In a robot's swing drive, this gear passes the motor's torque to the hollow input sleeve of a reducer. Heights are from the sleeve's flange.

- Sleeve: flange Ø120 with six M6 threads on Ø104, 12 deep. A Ø85.96 spigot rises 22 mm above it, and a bearing sits on top.
- Pinion: 40 teeth, module 2, 20°, on an axis 140 mm away, from 1 mm below the flange to 19 above. It is lowered into mesh with its motor, unseen.
- Reduction 2.5:1. Backlash of the pair 0.2 mm, half of it from this gear.
- Peak torque 72 N m, reversing; speed up to 1070 rpm; greased.
- The gear enters its housing through a Ø210 opening, under a ceiling 22 mm high.
- Needed: 400 a year, for years of shift work without adjustment.

A ratio of 2.5 gives 100 teeth. The outside is then Ø204, which passes the Ø210 opening.

At 72 N m the teeth carry 72 / 0.1 = 720 N, which is light. Wear matters more, since it would add to the backlash. So the gear is 16MnCr5, turned from a ring, hobbed and case-hardened. Its pitch line runs at 11 m/s, and hardening distorts the flanks, so they are ground afterwards, and so is the bore.

The rim is 18 mm wide and 11.5 mm thick under the teeth. Inside it only an 8 mm web remains, on which the M6 heads sit below the gear's top. The Ø86 bore centres the gear on the spigot, and six clamped screws carry the torque by friction.

A cone, 5 mm in and 3 mm down, cuts the upper tooth ends. It guides the pinion in sideways but can't turn it: where tooth lands on tooth, the fitter swivels the motor a few degrees, its brake on, until the pinion drops into mesh. With the lower ends broken by 0.5 mm, 14.5 mm of full teeth are left.

The model, in build123d:

```python
"""Centre gear. Z points up, and the sleeve's flange lies at Z = 282."""

import math
from dataclasses import dataclass
from build123d import *

HERE = Location()
LEAD_IN = 0.5
DRILL_POINT = 0.3  # of the diameter, 118 degrees
PITCH = {3: 0.5, 4: 0.7, 5: 0.8, 6: 1, 8: 1.25, 10: 1.5, 12: 1.75}
TAP_DRILL = {3: 2.5, 4: 3.3, 5: 4.2, 6: 5, 8: 6.8, 10: 8.5, 12: 10.2}
CLEAR = {3: 3.4, 4: 4.5, 5: 5.5, 6: 6.6, 8: 9, 10: 11, 12: 13.5}


@dataclass(frozen=True)
class Holes:
    """Like holes. Each place lies on the face, with its Z pointing out of the metal."""

    places: list
    d: float
    depth: float
    kind: str = "through"  # or tapped, tapped through, reamed, flat
    counterbore: tuple = ()  # diameter, depth
    countersink: float = 0
    fine: float = 0  # the pitch, if it isn't coarse
    passage: float = 0  # how deep the drill goes, if it runs on into a room

    @property
    def pitch(self):
        return self.fine or PITCH.get(self.d, 1)

    @property
    def drill_d(self):
        if "tapped" in self.kind:
            return self.d - self.fine if self.fine else TAP_DRILL[self.d]
        return self.d - 0.2 if self.kind == "reamed" else self.d

    @property
    def drill_depth(self):
        return self.passage or self.depth + {"tapped": math.ceil(2 * self.pitch), "reamed": 2}.get(self.kind, 0)

    def section(self):
        r, core = self.d / 2, self.drill_d / 2
        mouth = [(r, 0)]
        if self.counterbore:
            mouth = [(self.counterbore[0] / 2, 0), (self.counterbore[0] / 2, -self.counterbore[1]), (r, -self.counterbore[1])]
        if self.countersink:
            mouth = [(self.countersink / 2, 0), (r, r - self.countersink / 2)]
        floor = [(0, -self.depth)]
        if self.kind in ("tapped", "reamed"):
            floor = [(core, -self.depth), (core, -self.drill_depth), (0, -self.drill_depth - DRILL_POINT * self.drill_d)]
        return [(0, 1), (mouth[0][0], 1), *mouth[1 - bool(self.countersink):], (r, -self.depth), *floor]


def polar(radius, angle, centre=(0, 0)):
    return centre[0] + radius * math.cos(math.radians(angle)), centre[1] + radius * math.sin(math.radians(angle))


def circle_of(count, diameter, start=0, centre=(0, 0)):
    return [polar(diameter / 2, start + 360 * k / count, centre) for k in range(count)]


def on_top(z, points=((0, 0),), frame=HERE):
    return [frame * Pos(x, y, z) for x, y in points]


def outline(corners, plane=Plane.XY):
    """A face through corners (x, y) or (x, y, radius)."""
    points, stops = [Vector(*c[:2]) for c in corners], []
    for k, corner in enumerate(corners):
        here, radius = points[k], corner[2] if len(corner) > 2 else 0
        back, on = (points[k - 1] - here).normalized(), (points[(k + 1) % len(points)] - here).normalized()
        half = math.radians(back.get_angle(on)) / 2
        reach = radius / math.tan(half) if radius else 0
        crown = here + (back + on).normalized() * (radius / math.sin(half) - radius) if radius else None
        stops.append((here + back * reach, crown, here + on * reach))
    edges = []
    for (start, crown, end), following in zip(stops, stops[1:] + stops[:1]):
        edges += [Edge.make_three_point_arc(start, crown, end)] if crown else []
        edges.append(Edge.make_line(end, following[0]))
    return Face(Wire(edges)).moved(plane.location)


def turned(corners, angle=360):
    """A solid of revolution about Z through corners (r, z) or (r, z, radius)."""
    return Solid.revolve(outline(corners, Plane.XZ), angle, Axis.Z)


def machine(*features):
    """Cuts seats and holes into the piece that is being built."""
    add([place * cutter for feature in features for cutter in [turned(feature.section())] for place in feature.places], mode=Mode.SUBTRACT)


GEAR_MODULE = 2
GEAR_TEETH = 100


@dataclass(frozen=True)
class Round:
    """A turned blank along Z from start: outside and inside as steps (diameter, to z); inside 0 is solid. nose: a cone at the end, (radial, long)."""

    start: float
    outside: list
    inside: list = ()
    nose: tuple = ()

    @property
    def end(self):
        return self.outside[-1][1]

    def edge(self, steps, way):
        """(r, z) along the outside (way 1) or the inside (way -1), with every corner that stands out broken."""
        corners, z0 = [], self.start
        for k, (d, z1) in enumerate(steps):
            r = d / 2
            proud = [d and (not 0 <= j < len(steps) or way * (d - steps[j][0]) > 2 * LEAD_IN) for j in (k - 1, k + 1)]
            corners += [(r - way * LEAD_IN, z0), (r, z0 + LEAD_IN)] if proud[0] else [(r, z0)]
            corners += [(r, z1 - LEAD_IN), (r - way * LEAD_IN, z1)] if proud[1] else [(r, z1)]
            z0 = z1
        if self.nose and way > 0:
            corners[-2:] = [(r, z1 - self.nose[1]), (r - self.nose[0], z1)]
        return corners

    def section(self):
        return outline(self.edge(self.outside, 1) + self.edge(self.inside or [(0, self.end)], -1)[::-1], Plane.XZ)


GEAR_Z, GEAR_WEB, GEAR_WIDTH, GEAR_BORE, BACKLASH = 282, 8, 18, 86, 0.2
GEAR_SCREWS = circle_of(6, 104)
GEAR_NOSE = (5, 3)  # a cone over the teeth's upper ends guides the pinion in sideways
CENTRE_GEAR = Round(GEAR_Z, [(GEAR_MODULE * (GEAR_TEETH + 2), GEAR_Z + GEAR_WIDTH)], [(GEAR_BORE, GEAR_Z + GEAR_WEB), (172, GEAR_Z + GEAR_WIDTH)], GEAR_NOSE)
GEAR_HOLES = Holes(on_top(GEAR_Z + GEAR_WEB, GEAR_SCREWS), CLEAR[6], GEAR_WEB)


def tooth_gaps(teeth, z):
    """The gaps of a 20 degree involute wheel that has a tooth on +X."""
    pitch, pressure = GEAR_MODULE * teeth / 2, math.radians(20)
    root, involute = pitch - 1.25 * GEAR_MODULE, lambda a: math.tan(a) - a

    def flank(radius, side, wider=0.0):
        half = (math.pi * GEAR_MODULE + BACKLASH) / (4 * pitch) - involute(pressure) + involute(math.acos(min(pitch * math.cos(pressure) / radius, 1)))
        return polar(radius, side * math.degrees(half + wider / radius))

    edges = []
    for side in (1, -1):
        edges.append(Edge.make_three_point_arc(flank(pitch + 1.1 * GEAR_MODULE, side), flank(pitch, side), flank(root + 0.8, side)))
        edges.append(Edge.make_three_point_arc(flank(root + 0.8, side), flank(root + 0.25, side, -0.16), flank(root, side, -0.55)))
    edges += [Edge.make_line(edges[0] @ 0, edges[2] @ 0), Edge.make_line(edges[1] @ 1, edges[3] @ 1)]
    gap = Face(Wire(edges))
    return [Pos(0, 0, z) * Rot(0, 0, 360 * (k + 0.5) / teeth) * gap for k in range(teeth)]


with BuildPart() as gear:
    revolve(CENTRE_GEAR.section(), Axis.Z)
    machine(GEAR_HOLES)
    extrude(tooth_gaps(GEAR_TEETH, GEAR_Z - 1), GEAR_WIDTH + 2, dir=(0, 0, 1), clean=False, mode=Mode.SUBTRACT)

result = gear.part
```
